A glass dome covers the tube of a deep-sea flash lamp. The sea presses it home at depth, but on deck something must keep it and its seal in the lamp body.

- Lamp body: stainless steel, 56 mm in diameter. Its end face is the datum. Four M3 threads, 8 mm deep, lie on a 49 mm circle.
- Dome: 30 mm in diameter, with a 38 mm flange flush with the end face.
- Seal: a rubber ring round the flange, in a groove that is open at the end face out to 43.4 mm.
- An aluminium reflector, 1.5 mm thick, is fixed on top by the same M3 × 12 screws.
- The light starts 7 mm beyond the end face, and all of it should fall inside the reflector.
- Glass must not touch metal.
- Sea water, 3,800 m; two a year.

The part is a keeper with hardly any load, so the glass decides the material. Acetal won't chip the flange, and it keeps the aluminium reflector's face off the steel body. It doesn't insulate the reflector by itself: the stainless screws still join the two, and in sea water that eats the aluminium. So before assembly the reflector's four screw holes must be opened to 4.5 mm for nylon shoulder bushes, with a 1 mm collar under each screw head and a shank no longer than the reflector's 1.5 mm.

The bore is 32 mm: 1 mm clear of the dome all round, while 3 mm of the flange stay covered. The ring also closes the open side of the seal's groove. Outside it is 58 mm, a little over the body, so bare steel doesn't stand out past it.

Thickness is a matter of room. At 4 mm, with the reflector's 1.5 mm on top, the inside of the reflector lies 5.5 mm from the end face. The light starts at 7 mm, so none is lost behind it. With the bushes' 1 mm under their heads, the M3 × 12 screws then reach 5.5 mm into the body's 8 mm threads.

It's a flat ring, so I laser-cut it from 4 mm sheet and drill the four 3.4 mm holes.

The model, in build123d:

```python
"""Bezel."""

import math
from functools import cache
from build123d import *

CLEARANCE = {3: 3.4, 4: 4.5, 5: 5.5, 6: 6.6, 8: 9, 10: 11}
HEAD_D = 56
BEZEL_T, BEZEL_BORE, BEZEL_PCD = 4, 32, 49


def polar(radius, count, start=0):
    return [(radius * math.cos(math.radians(start + 360 * k / count)), radius * math.sin(math.radians(start + 360 * k / count))) for k in range(count)]


def flat_ring(outside, bore, thickness, holes, hole):
    with BuildPart() as ring:
        with BuildSketch():
            Circle(outside / 2)
            Circle(bore / 2, mode=Mode.SUBTRACT)
            with Locations(*holes):
                Circle(hole / 2, mode=Mode.SUBTRACT)
        extrude(amount=thickness)
    return ring.part


BEZEL_SCREWS = polar(BEZEL_PCD / 2, 4, 45)


@cache
def make_bezel():
    return flat_ring(HEAD_D + 2, BEZEL_BORE, BEZEL_T, BEZEL_SCREWS, CLEARANCE[3])


result = make_bezel()
```
